On the front of an induction heating head, the exchangeable work coil is slid in by hand from the right, and this part must guide its feet and stop them in front of their contact pads. With y right and z up from the head's axis and x forward from the flat plastic front face, the two feet together span y -9.25 to 29.25 and z -5 to 11 and travel between x = 0 and about 4.4; a clamp bar fills y -9 to 29 above z = 3, and M3 x 16 cap screws at y -7.5 and 15, z -10 pass through the 4 mm front wall into tapped copper blocks, with a third at y -21, z 16 into the wall's own insert. It stands beside a coil at 40 V and 40 to 70 kHz and a brazing-hot pipe 28 mm ahead, and the yearly need is 150.

Metal here would be heated by the coil's field and could bridge its poles, and a printed plastic would soften. Phenolic laminate, milled from 8 mm plate, avoids both.

The plate is an L. Its lower limb ends at z = -5.2, a rail 0.2 mm below the feet. The upright limb, left of y = -13, clears the clamp bar and reaches the third screw.

A ledge in the inner corner is the stop. Its edge is at y = -9.25, where the left foot must end, and it rises only to z = 2, below the bar. It is 4 mm thick, enough to meet the foot while that is still drawn forward.

Screw heads are sunk 3.5 mm, so they lie 0.5 mm below the surface and 4.5 mm of laminate stays under them. Inside corners have a 2 mm radius for the cutter.

The part in CadQuery (millimetres):

```python
"""Coil seat. y and z run from the head's axis as above, but x runs backward: the seat's back is at x = 0, its front at x = -8."""

import cadquery as cq

PLAY = 0.2
M3_CLEAR = 3.4
PORT_Y = 10
POLE_GAP = 1.5
PLATE_T = 8
PAD_Z = (-5, 11)
FOOT_T = 4
SEAT_Y, SEAT_Z, NOTCH_Y, STOP_Z, SEAT_R, NOTCH_R = (-29.5, 19.5), (-15, 26), -13, 2, 4, 2
BLOCK_SCREWS, NOSE_SCREW, SINK_D, SEAT_SINK = [(-7.5, -10), (15, -10)], (-21, 16), 6.5, 3.5
POLE_W = 2 * PORT_Y - POLE_GAP

floor = PAD_Z[0] - PLAY
seat = (
    cq.Workplane("YZ")
    .polyline([
        (SEAT_Y[0], SEAT_Z[0]),
        (SEAT_Y[1], SEAT_Z[0]),
        (SEAT_Y[1], floor),
        (NOTCH_Y, floor),
        (NOTCH_Y, SEAT_Z[1]),
        (SEAT_Y[0], SEAT_Z[1]),
    ])
    .close()
    .extrude(-PLATE_T)
    .edges("|X and <Y")
    .fillet(SEAT_R)
    .edges("|X")
    .filter(lambda e: e.Center().y > NOTCH_Y - 1)
    .fillet(NOTCH_R)
)

# stops the coil in front of the pads
stop = (
    cq.Workplane("YZ")
    .polyline([
        (0, floor),
        (-POLE_W / 2, floor),
        (-POLE_W / 2, STOP_Z),
        (NOTCH_Y, STOP_Z),
        (NOTCH_Y, SEAT_Z[1] / 2),
        (NOTCH_Y - 1, SEAT_Z[1] / 2),
        (NOTCH_Y - 1, floor - 1),
        (0, floor - 1),
    ])
    .close()
    .extrude(-FOOT_T)
)
for corner in ((-POLE_W / 2, floor), (NOTCH_Y, STOP_Z)):
    stop = stop.edges(cq.selectors.NearestToPointSelector((-FOOT_T / 2, *corner))).fillet(NOTCH_R)

result = (
    seat.union(stop)
    .copyWorkplane(cq.Workplane("ZY", origin=(-PLATE_T, 0, 0)))
    .pushPoints([(z, y) for y, z in (*BLOCK_SCREWS, NOSE_SCREW)])
    .cboreHole(M3_CLEAR, SINK_D, SEAT_SINK)
)
```
